The cargo cradle of a drone hangs from four upright tube ends, and this part fixes one of them to the underside of the frame. An M6 × 16 screw comes down through the 2.5 mm frame plate. The tube is 20 mm outside with a 1.5 mm wall, ends 18 mm below the plate and has a 5.5 mm cross hole 34 mm below it. Full cargo at 2 g, or a box half drawn out for loading, pulls with about 130 N per tube; hirers will also knock the cradle sideways, and 400 are needed a year.

A straight pull of 130 N is small, so grip and sideways stiffness decide the shape. The tube enters a 20.3 mm bore for 28 mm, with room for adhesive and for the tolerance of drawn tube. The bond covers about 1760 mm², which puts it under 0.1 MPa. An M5 bolt through the cross hole holds the tube even if the adhesive fails.

The outside is 26 mm, which leaves a wall of 2.85 mm and a broad face against the plate to resist knocks. Above the bore, 18 mm of solid metal is tapped M6, and the screw uses 13.5 mm of it.

6061-T6 is strong enough and matches the aluminium tube. The socket is turned from bar and tapped, then cross drilled in a jig so that its hole meets the tube's.

CAD program (CadQuery, mm):

```python
"""Cradle socket."""

import cadquery as cq

LEAD = 0.5  # lead-in chamfer
CLEAR = {2.5: 2.9, 3: 3.4, 4: 4.5, 5: 5.5, 6: 6.6}  # clearance holes
HOOP_D = 20
HOOP_BORE = HOOP_D + 0.3
POST_SLEEVE, POST_SOCKET_L, POST_SEAT, POST_BOLT = 26, 46, 18, 34

socket = (
    cq.Workplane("XY")
    .circle(POST_SLEEVE / 2)
    .extrude(-POST_SOCKET_L)
    .faces(">Z")
    .chamfer(LEAD)
    .faces("<Z")
    .chamfer(1)
)

bore = (
    cq.Workplane("XY", origin=(0, 0, -POST_SOCKET_L))
    .circle(HOOP_BORE / 2)
    .extrude(POST_SOCKET_L - POST_SEAT)
)
socket = socket.cut(bore)
socket = socket.faces("<Z").edges(cq.selectors.RadiusNthSelector(0)).chamfer(LEAD)

socket = socket.cut(cq.Workplane("XY").circle(6 / 2).extrude(-POST_SOCKET_L))  # M6

bolt = (
    cq.Workplane("YZ", origin=(0, 0, -POST_BOLT))
    .circle(CLEAR[5] / 2)
    .extrude(POST_SLEEVE / 2 + 1, both=True)
)

result = socket.cut(bolt)
```
